Each drive wheel of a delivery robot hangs on an arm that swings 7 degrees up and down on a short shaft; 6,000 shafts a year. The shaft turns in two flanged plastic bushes with 16 mm bores, whose outer flange faces are 42 mm apart. Outboard of them it carries the arm, 32 mm wide, with a 14 H7 bore; a 5 mm spring pin across the arm's middle must lock the two together. In the worst skid the tyre carries 350 N, 61 mm outboard of the arm's inner face, and 210 N sideways at floor level, 42 mm under the shaft and 100 mm behind it. The floor is sometimes wet.

The load sits outboard of both bushes, so the section at the arm's inner face decides: 350 × 61 + 210 × 42 = 30 N m in the upright plane, and 210 × 100 = 21 N m in the level one, since the tyre runs behind the shaft. Together they make √(30² + 21²) = 37 N m. On 14 mm that is about 137 MPa, which C45 bears easily. I turn the shaft from bar in one chucking, so that seat, journal and head run true to each other, and zinc-plate it against wet floors. The journal is 16 mm in diameter and 42.4 long, which leaves 0.4 mm of end float over the bushes' flanges. A 20 mm head, 3 mm thick, holds the inner end, and the arm against the shoulder holds the outer one, so no nut or clip can work loose. The seat is 13.98 mm, a sliding fit in the arm, and a 5 mm cross hole 16 mm from the shoulder takes the pin.

The model, in CadQuery:

```python
"""Pivot shaft. A stub for one arm; its origin is in the shoulder that the arm sits on. The head and the arm hold it between the flanges of its two bushes."""

import cadquery as cq

SWING_W = 32
PIVOT_D = 16
PIVOT_END_D = 13.98
PIVOT_HEAD_D = 20
PIVOT_HEAD_L = 3
PIVOT_FLOAT = 0.2
SPRING_PIN_D = 5  # nominal diameter: that of the drilled hole
BUSH_FLANGE = 1
LEAD_IN = 0.4
HANGER_W = 40
PIVOT_JOURNAL_L = HANGER_W + 2 * (BUSH_FLANGE + PIVOT_FLOAT)

seat, journal, head, back = PIVOT_END_D / 2, PIVOT_D / 2, PIVOT_HEAD_D / 2, -PIVOT_JOURNAL_L - PIVOT_HEAD_L
shaft = (
    cq.Workplane("XZ")
    .polyline([
        (0, back), (head - LEAD_IN, back), (head, back + LEAD_IN), (head, -PIVOT_JOURNAL_L - LEAD_IN), (head - LEAD_IN, -PIVOT_JOURNAL_L),
        (journal, -PIVOT_JOURNAL_L), (journal, -LEAD_IN), (journal - LEAD_IN, 0), (seat, 0), (seat, SWING_W - LEAD_IN), (seat - LEAD_IN, SWING_W), (0, SWING_W),
    ])
    .close()
    .revolve(360, (0, 0), (0, 1))
)
spring_pin_hole = cq.Workplane("XZ").center(0, SWING_W / 2).circle(SPRING_PIN_D / 2).extrude(journal, both=True)

result = shaft.cut(spring_pin_hole)
```
